Please design the lower shell of our drone's equipment pod. Stations x run aft; z is up from the flat seam on which the upper shells close.

It runs from the nose cone at x = −15 to the tail cone at x = 690. At the seam it matches the upper shells: 104 mm wide in front, 190 mm from x = 240 to 457, 150 mm at the rear. Six frames are bonded inside, at x = 62, 215, 385, 520, 592 and 672. The battery tray's underside is at z = −85; stay above z = −125.

On the centreline, a camera needs a 65 mm opening at x = 137, and M5 leg bolts pass at x = 442 and 478. A latch on each side sits on two 5.4 mm bosses that come through the shell at z = −22, x = 314 ± 6.5.

An inner keel spreads about 250 N of landing load. Some rain gets in. We build 100 a year.

This is a large, open shell with no undercuts, and 100 a year will not pay for an injection mould. I vacuum-form it in ABS over a raised tool. The inside then copies the tool, and that is the face the frames are bonded to.

The wall is 1.4 mm. The frames and keel carry the concentrated loads, so the shell mainly closes the shape and ties them together. The sides lean in by 2.5° of draft so that the shell leaves the tool. The sections are fuller than an ellipse, which gives width low down for the tray, and the floor reaches z = −109 at its deepest.

The openings are cut after forming: 65 mm for the camera, 6 mm for each leg bolt and 6 mm for each latch boss. Every bonded frame dams the floor, so I drill 4 mm drains just ahead of each one. There are seven, since the frame at x = 520 has a pair either side of the centreline.

The part in CadQuery (millimetres):

```python
"""Tub."""

import math
import cadquery as cq

SEAM = 0.08  # each shell stands this far from its parting plane
POD_ROWS = [  # x, half width, bottom, top, widest line, fullness above, fullness below
    (-62, 6, -33, -21, -27, 2, 2), (-45, 31, -55, 0, -22, 2.1, 2.1), (-15, 52, -73, 19, 0, 2.2, 2.4), (17, 65, -85, 45, 0, 2.3, 2.6),
    (62, 78, -92, 69, 0, 2.4, 2.8), (107, 87, -96, 80, 0, 2.4, 3), (173, 93, -98, 85, 0, 2.4, 3), (240, 95, -100, 81, 0, 2.4, 3),
    (305, 95, -102, 72, 0, 2.5, 3), (385, 95, -104, 64, 0, 2.6, 3), (457, 95, -106, 64, 0, 2.6, 3), (541, 93, -108, 62, 0, 2.6, 3),
    (633, 86, -109, 52, 0, 2.6, 2.9), (690, 75, -109, 38, 0, 2.5, 2.7), (715, 68, -107, 34, -4, 2.4, 2.6), (740, 60, -101, 30, -14, 2.3, 2.4),
    (766, 48, -91, 17, -26, 2.2, 2.2), (792, 31, -72, -2, -34, 2, 2)]
POD_WALL = 1.4
POD_DRAFT = {1: 1.5, -1: 2.5}
NOSE_JOINT = -15
TAIL_JOINT = 690
HATCH_LATCH_X = 314
CAMERA_X = 137
WINDOW_D = 65
TUB_DRAIN, TUB_DRAINS = 4, [(56, 0), (209, 0), (379, 0), (511, -19), (511, 19), (586, 0), (666, 0)]  # ahead of each frame
LEG_BOLTS = (442, 478)
LATCH_SCREW = -22
LATCH_EAR = 6.5


def pod_row(x):
    """The pod's sizes at a station, on a curve through the rows that never overshoots them."""
    root = lambda v: math.sqrt(v - POD_ROWS[0][0] + 1)
    knots = [root(r[0]) for r in POD_ROWS]
    k = min(max(sum(knot <= root(x) for knot in knots) - 1, 0), len(knots) - 2)
    h = knots[k + 1] - knots[k]
    t, sizes = (root(x) - knots[k]) / h, []
    for column in list(zip(*POD_ROWS))[1:]:
        rates = [(b - a) / (v - u) for a, b, u, v in zip(column, column[1:], knots, knots[1:])]
        slopes = [rates[0], *(2 * p * q / (p + q) if p * q > 0 else 0 for p, q in zip(rates, rates[1:])), rates[-1]]
        sizes.append((1 + 2 * t) * (1 - t) ** 2 * column[k] + t * (1 - t) ** 2 * h * slopes[k] + t * t * (3 - 2 * t) * column[k + 1] + t * t * (t - 1) * h * slopes[k + 1])
    return sizes


def pod_arch(x, side, inset=0.0, gap=0.0):
    """The upper (side 1) or lower (-1) half of the pod's outline, inset from its outer face and gap off its widest line."""
    half, z0, z1, mid, above, below = pod_row(x)
    lean = [math.hypot(1, b - a) for a, b in zip(pod_row(x - 0.5), pod_row(x + 0.5))]
    half, mid = half - inset * lean[0], mid + side * gap
    high, power = (z1 - inset * lean[2] - mid, above) if side > 0 else (z0 + inset * lean[1] - mid, below)
    draft = math.tan(math.radians(POD_DRAFT[side]))
    fine = []
    for k in range(401):
        c, rise = math.cos(k * math.pi / 400), math.sin(k * math.pi / 400) ** (2 / power) if 0 < k < 400 else 0
        fine.append(complex((half - draft * abs(high) * rise) * math.copysign(abs(c) ** (2 / power), c), mid + high * rise))
    run = [0]
    for a, b in zip(fine, fine[1:]):
        run.append(run[-1] + abs(b - a))
    spots = [(min(sum(r <= s for r in run), 400) - 1, s) for s in (run[-1] * k / 12 for k in range(13))]
    points = [fine[i] + (fine[i + 1] - fine[i]) * (s - run[i]) / (run[i + 1] - run[i]) for i, s in spots]
    ways = [cq.Vector(0, -draft, way * side) * (run[-1] / 12) for way in (1, -1)]
    return cq.Edge.makeSpline([cq.Vector(x, p.real, p.imag) for p in points], tangents=ways, parameters=list(range(13)), scale=False)


def pod_stations(x0, x1):
    """Closer together toward the nose."""
    tip = POD_ROWS[0][0] - 1
    a, b, count = math.sqrt(x0 - tip), math.sqrt(x1 - tip), max(round((x1 - x0) / 13), 8)
    return [tip + (a + (b - a) * k / count) ** 2 for k in range(count + 1)]


def pod_layer(x0, x1, side, outer=0.0, inner=POD_WALL):
    """A half shell, or a layer inside it."""
    def section(x):
        a, b = (pod_arch(x, side, inset, SEAM) for inset in (outer, inner))
        return cq.Wire.assembleEdges([
            a,
            cq.Edge.makeLine(a.endPoint(), b.endPoint()),
            b,
            cq.Edge.makeLine(b.startPoint(), a.startPoint()),
        ])
    return cq.Solid.makeLoft([section(x) for x in pod_stations(x0, x1)])


floor_holes = (
    cq.Workplane("XY", origin=(0, 0, -120))
    .pushPoints([(CAMERA_X, 0)]).circle(WINDOW_D / 2)
    .pushPoints([(x, 0) for x in LEG_BOLTS]).circle(6 / 2)
    .pushPoints(TUB_DRAINS).circle(TUB_DRAIN / 2)
    .extrude(60)
)

latch_holes = (
    cq.Workplane("XZ", origin=(HATCH_LATCH_X, 0, LATCH_SCREW))
    .pushPoints([(-LATCH_EAR, 0), (LATCH_EAR, 0)])
    .circle(6 / 2)
    .extrude(100, both=True)
)

result = (
    cq.Workplane(obj=pod_layer(NOSE_JOINT, TAIL_JOINT, -1))
    .cut(floor_holes)
    .cut(latch_holes)
)
```
